The lid of a pool robot needs an upper shell that covers its latch, spring and foam float and frames a window. Use x from the middle plane, y rearward from midway between the axles, z from the floor. The lid's top rises along the middle from about z 218 at y −180 to 271 at y 60, and falls gently to the sides. The window lies within x ±68, y −60 to 53, and its 4 mm screws come up at y 62, x 0 and ±62. The latch, 50 wide, turns 15° on a 4 mm pin at y −118, z 238, which lies in slots open at the top. An 8 mm spring, 19.5 long when fitted, pushes the latch's tail down at y −97 from z 255, with 6 to 14 N. The latch passes through the lid from the pump's suction space, and its button, as wide as the latch and from y −153 to −127, is pressed from above. At x ±84, y −149 the lid has two pockets, 7 mm across with their floors at z 218.5, through which 2.9 mm screws come up. Nothing may stand above z 330. It sits in full sun; 6,000 a year.

One ASA moulding, 2.5 mm thick for sun and chlorine, can do the small jobs of the latch as well as cover it. Ribs under the hood reach down to the pin and keep it in its open slots, so the latch needs no clips. A peg centres the spring. Two more ribs stop the latch at rest and at 15°.

A wall round the latch's well separates the float's room from the suction space. Without it the pump would draw freely through the hood. About 1.5 cm² stays open, round the latch's button and at the ends of the pin's slots, which is little beside the 45 cm² of the inlet in the robot's floor.

The window shows through two openings with a narrow spine between them, which stiffens the crown where people press. The three window screws pass on into bosses of the hood, so one set of screws clamps lid, window and hood together. Two small screws hold the front corners. The crown ends up at about z 297, well below the limit.

CAD program (CadQuery, mm):

```python
"""Hood."""

from math import acos, cos, radians, sin, tan
import cadquery as cq

THIN = 2.5
DRAFT = 0.6
PILOT = 3.2
BOSS = 8.4
SMALL_PILOT = 2.3
SMALL_BOSS = 6.4
UP = (0, 0, 1)
DOWN = (0, 0, -1)
LID_LINE = [(-180, 218), (-140, 240, 150), (-57, 262, 400), (60, 271, 900), (175, 267)]
LID_BOW_Z = -215
HOOD_ROWS = [(-180, 104, 210, 80, 215, 220), (-160, 104, 221.5, 78, 229, 235.5), (-130, 108, 233, 75, 246, 252), (-90, 112, 243, 72, 264, 270),
             (-30, 115, 253, 70, 282, 288), (20, 116, 257, 70, 289, 295), (84, 116, 259, 70, 291, 297)]  # y, edge x and z, shoulder x and z, crown
HOOD_PLAN = [(42, -174, 180), (97, -158.5, 3), (108, -72, 200), (110, 58, 3), (72, 76)]
HOOD_SPINE = [(1.6, -116), (4.4, -48), (4.4, 44), (2.4, 52)]
HOOD_SCREW = (84, -149, 216.5)
WINDOW_SCREWS = [(62, 62, 260), (0, 62, 264), (-62, 62, 260)]
LATCH_Y, LATCH_Z, LATCH_SWING, LATCH_HALF, LATCH_REST_Z, TAIL_Z, TAIL_END = -118, 238, 15, 25, 233.5, 235.5, -86
SPRING_Y = -97
SPRING_LENGTH = 19.5
LATCH_WELL = [(LATCH_HALF + 1, -157), (LATCH_HALF + 1, -108), (13, -82)]


def outline(points, plane="XY", at=0, grow=0):
    """A closed outline on a plane, through corners (u, v) or (u, v, radius), moved outward by grow."""
    flat = [cq.Vector(p[0], p[1]) for p in points]
    sense = 1 if sum(a.cross(b).z for a, b in zip(flat, flat[1:] + flat[:1])) > 0 else -1
    wire = cq.Workplane(plane).workplane(offset=at)
    for k, p in enumerate(flat):
        a, b = (p - flat[k - 1]).normalized(), (flat[(k + 1) % len(flat)] - p).normalized()
        tip = p + cq.Vector(a.y + b.y, -a.x - b.x) * (sense * grow / (1 + a.dot(b)))
        corner = [tip]
        if len(points[k]) == 3:
            r, half = max(points[k][2] + (grow if a.cross(b).z * sense > 0 else -grow), 0.4), acos(a.dot(b)) / 2
            corner = [tip - a * (r * tan(half)), tip + (b - a).normalized() * (r * (1 / cos(half) - 1)), tip + b * (r * tan(half))]
        start = corner[0]
        wire = wire.lineTo(start.x, start.y) if k else wire.moveTo(start.x, start.y)
        if len(corner) == 3:
            wire = wire.threePointArc((corner[1].x, corner[1].y), (corner[2].x, corner[2].y))
    return wire.close()


def prism(points, start, end, draft=0, grow=0):
    """An outline drawn out along z; it shrinks from start to end by the draft."""
    base = outline(points, "XY", start, grow)
    if not draft:
        return base.extrude(end - start)
    top = outline(points, "XY", end, grow - abs(end - start) * tan(radians(draft)))
    return cq.Workplane(obj=cq.Solid.makeLoft([base.val(), top.val()], True))


def whole(half):
    """Both sides of an outline that is given for +x."""
    return [*half, *[(-p[0], *p[1:]) for p in half[::-1]]]


def block(x0, x1, y0, y1, z0, z1, draft=0):
    return prism([(x0, y0), (x1, y0), (x1, y1), (x0, y1)], z0, z1, draft)


def peg(at, way, d, length, draft=0):
    """A round pin, boss or hole, d across where it starts."""
    at, way = cq.Vector(*at), cq.Vector(*way)
    if draft:
        return cq.Workplane(obj=cq.Solid.makeCone(d / 2, d / 2 - length * tan(radians(draft)), length, at, way))
    return cq.Workplane(obj=cq.Solid.makeCylinder(d / 2, length, at, way))


def under_lid():
    """All that lies under the lid's top."""
    return (
        outline([(-180, 150), *LID_LINE, (175, 150)], "YZ")
        .revolve(56, (0, LID_BOW_Z), (1, LID_BOW_Z))
        .rotate((0, 0, LID_BOW_Z), (0, 1, LID_BOW_Z), -28)
    )


def under_hood(depth):
    sections = []
    for y, edge, low, shoulder, high, crown in HOOD_ROWS:
        low, shoulder, high = low - depth * 1.1, shoulder - depth * 0.2, high - depth
        section = (
            cq.Workplane("XZ", origin=(0, y, 0))
            .moveTo(edge, 190)
            .lineTo(edge, low)
            .lineTo(shoulder, high)
            .threePointArc((0, crown - depth), (-shoulder, high))
            .lineTo(-edge, low)
            .lineTo(-edge, 190)
            .close()
        )
        sections.append(section.val())
    return cq.Workplane(obj=cq.Solid.makeLoft(sections))


def hood_skin(grow):
    tail = outline([(-200, 200), (90, 200), (78, 268), (56, 300), (-200, 300)], "YZ", -130, grow).extrude(260)
    return under_hood(-grow * 1.08).intersect(prism(whole(HOOD_PLAN), 205, 305, 1.5, grow + 0.6)).intersect(tail)


stop = LATCH_Z + (TAIL_END - LATCH_Y) * sin(radians(LATCH_SWING)) + (TAIL_Z - LATCH_Z) * cos(radians(LATCH_SWING))
inside = hood_skin(-1)

hood = hood_skin(0).union(under_hood(-0.8).intersect(prism(whole(HOOD_SPINE), 245, 305, DRAFT)))
hood = hood.cut(hood_skin(-THIN).union(block(-80, 80, -150, 50, 190, 212)))
for x, y, z in WINDOW_SCREWS:
    hood = hood.union(peg((x, y, z + 4), UP, BOSS, 35, -DRAFT).intersect(inside))

# keeps the room under the hood from the suction room
well = prism(whole(LATCH_WELL), 225, 280, -DRAFT, 1.3).cut(prism(whole(LATCH_WELL), 225, 280, DRAFT, 0.1))
hood = hood.union(well.intersect(inside)).cut(under_lid())

x, y, z = HOOD_SCREW
ribs = [
    peg((x, y, z + 2), UP, SMALL_BOSS, 20, -DRAFT),
    peg((-x, y, z + 2), UP, SMALL_BOSS, 20, -DRAFT),
    block(-LATCH_HALF, LATCH_HALF, -156.4, -153.6, LATCH_REST_Z, 245, -DRAFT),
    block(-9, 9, TAIL_END - 1.5, TAIL_END + 0.5, stop, 280, -DRAFT),
    peg((0, SPRING_Y, TAIL_Z + SPRING_LENGTH), UP, 8.5, 20, -DRAFT),
    block(LATCH_HALF + 1.5, LATCH_HALF + 8, LATCH_Y - 0.9, LATCH_Y + 0.9, LATCH_Z + 2.05, 270, -DRAFT),
    block(-LATCH_HALF - 8, -LATCH_HALF - 1.5, LATCH_Y - 0.9, LATCH_Y + 0.9, LATCH_Z + 2.05, 270, -DRAFT),
]
for rib in ribs:
    hood = hood.union(rib.intersect(inside))

hood = (
    hood.union(peg((0, SPRING_Y, TAIL_Z + SPRING_LENGTH), DOWN, 6, 3, 5))
    .cut(peg((0, SPRING_Y, TAIL_Z + SPRING_LENGTH - 3), UP, 2.6, 11, 0.5))
    .cut(block(-LATCH_HALF - 0.6, LATCH_HALF + 0.6, -153.6, -126.5, 225, 280))
)

window = [(5, -42, 3), (60, -34, 12), (62, 42, 10), (9, 42, 3)]
hood = hood.cut(prism(window, 270, 310)).cut(prism([(-u, v, r) for u, v, r in window], 270, 310))

for k in range(-6, 7):
    hood = hood.cut(block(8 * k - 2, 8 * k + 2, 63, 71, 270, 310).cut(inside))  # blind louvres

for side in (1, -1):
    hood = hood.cut(peg((side * x, y, z + 2), UP, SMALL_PILOT, 8.6))
for x, y, z in WINDOW_SCREWS:
    hood = hood.cut(peg((x, y, z), UP, PILOT, 285 - z))

result = hood
```
